- 20,000 a year, for the main drive of a micro helicopter.
- It sits on a motor shaft of 2 mm and drives a plastic gear at 7.2:1.
- The gear: 72 teeth, module 0.4, 20° pressure angle, profile shift -0.3, face 2.4 mm wide. Its teeth are already thinned by 0.12 mm for backlash.
- Centre distance: 16.4 mm.
- Along the shaft, measured from its free end: the gear's face runs from 0.6 to 3.0 mm. The heads of the motor's screws begin at 3.3 mm, 2.5 mm from the axis.
- Torque 7 mN m, 17 mN m peak, at about 28,000 rpm.
- Dry, without lubrication.

A ratio of 7.2 against 72 teeth means 10 teeth. So few would be badly undercut, so I shift the profile by +0.3. That matches the gear's -0.3 and keeps the centre distance at 16.4 mm. It also thickens the wall between bore and tooth root from 0.5 to 0.62 mm.

The tooth force at peak is 17 mN m / 2 mm = 8.5 N, which is light for brass. Free-cutting brass suits the small blank: it is turned and drilled in one holding, then hobbed.

The pinion is 3 mm wide. Pressed on flush with the shaft's end, it covers the whole face of the gear and stops 0.3 mm short of the screw heads. That matters, because the tips are 5.04 mm across and would touch them.

The bore is broached to 1.99 mm for a press fit, with a lead-in on the motor's side. The teeth have full thickness, since the gear already gives the backlash.

CAD program (CadQuery, mm):

```python
"""Pinion."""

from math import acos, cos, pi, radians, sin, tan
import cadquery as cq

METAL_PRESS = 0.01
LEAD_IN = 0.3
MODULE = 0.4
PINION_TEETH = 10
SHIFT = 0.3
PINION_W = 3
MOTOR_SHAFT = 2
PINION_BORE = MOTOR_SHAFT - METAL_PRESS


def gear_outline(plane, teeth, shift, backlash):
    """Involute teeth of 20 degrees, one of them on +x."""
    pitch_r, pressure = MODULE * teeth / 2, radians(20)
    base, tip, root = pitch_r * cos(pressure), pitch_r + MODULE * (1 + shift), pitch_r - MODULE * (1.25 - shift)
    involute = lambda a: tan(a) - a
    half = lambda r: (MODULE * (pi / 2 + 2 * shift * tan(pressure)) - backlash) / (2 * pitch_r) + involute(pressure) - involute(acos(min(base / r, 1)))
    polar = lambda r, a: (r * cos(a), r * sin(a))
    middle = 0.6 * base + 0.4 * tip
    outline = cq.Workplane(plane).moveTo(*polar(root, -half(root)))
    for k in range(teeth):
        a, following = 2 * pi * k / teeth, 2 * pi * (k + 1) / teeth
        outline = (
            outline
            .lineTo(*polar(base, a - half(base)))
            .threePointArc(polar(middle, a - half(middle)), polar(tip, a - half(tip)))
            .lineTo(*polar(tip, a + half(tip)))
            .threePointArc(polar(middle, a + half(middle)), polar(base, a + half(base)))
            .lineTo(*polar(root, a + half(root)))
            .lineTo(*polar(root, following - half(root)))
        )
    return outline.close()


pinion = (
    gear_outline("XY", PINION_TEETH, SHIFT, 0)
    .extrude(PINION_W)
    .faces(">Z")
    .workplane(origin=(0, 0, PINION_W))
    .cskHole(PINION_BORE, PINION_BORE + 2 * LEAD_IN, 90)
)

result = pinion
```
